Both ends of every roller axle in a lathe steady rest are closed and held by a screwed cap.

- The axle has an M8 thread in each end, 14.5 mm deep, with a small countersink.
- The cap sits in a round recess, 23 mm across and 3.5 deep. At one end it bears on the recess floor round a 14.5 mm bore with a 0.5 mm chamfer, and the axle ends 0.47 mm below that floor. At the other end it bears on the axle, which stands 0.23 mm above the floor.
- Nothing may stand above the recess.
- It is tightened and removed with a flat blade, in coolant and chips. Removable thread lock on the M8 thread keeps it from working loose.
- The product uses six, so 1,200 are needed a year.

One shape serves both ends if it can clamp on either seat. A flat disc 22 mm across reaches well past the 15.5 mm mouth of the chamfered bore and still drops into the 23 mm recess. At 2.8 mm thick it stays below the surface at both ends, by 0.7 and 0.47 mm.

The stem is one with the disc, turned from 42CrMo4 bar, so a single piece both covers and clamps. It is 12 mm long with 10 mm of M8 thread, within the 14.5 mm available. Under the disc a neck of 6.2 x 2 mm gives the thread a run-out, so the disc pulls down flat.

The blade slot is 1.6 wide and 1.2 deep, milled right across, and leaves 1.6 mm of disc below it. Small chamfers ease the rim and the thread's tip, and the cap is blackened.

The part in CadQuery (millimetres):

```python
"""Axle cap."""

import cadquery as cq

M8 = (8, 1.25, 6.8)
CAP_D, CAP_T, CAP_SLOT_W, CAP_SLOT_DEPTH, CAP_EDGE = 22, 2.8, 1.6, 1.2, 0.3
CAP_L, CAP_NECK_D, CAP_NECK_L, CAP_TIP = 12, 6.2, 2, 1

cap = (
    cq.Workplane("XY")
    .circle(CAP_D / 2)
    .extrude(CAP_T)
    .faces(">Z")
    .edges()
    .chamfer(CAP_EDGE)
    .faces("<Z")
    .workplane()
    .circle(CAP_NECK_D / 2)
    .extrude(CAP_NECK_L)
    .faces("<Z")
    .workplane()
    .circle(M8[0] / 2)
    .extrude(CAP_L - CAP_NECK_L)
    .faces("<Z")
    .edges()
    .chamfer(CAP_TIP)
    .faces(">Z")
    .workplane()
    .rect(2 * CAP_D, CAP_SLOT_W)
    .cutBlind(-CAP_SLOT_DEPTH)
)

result = cap
```
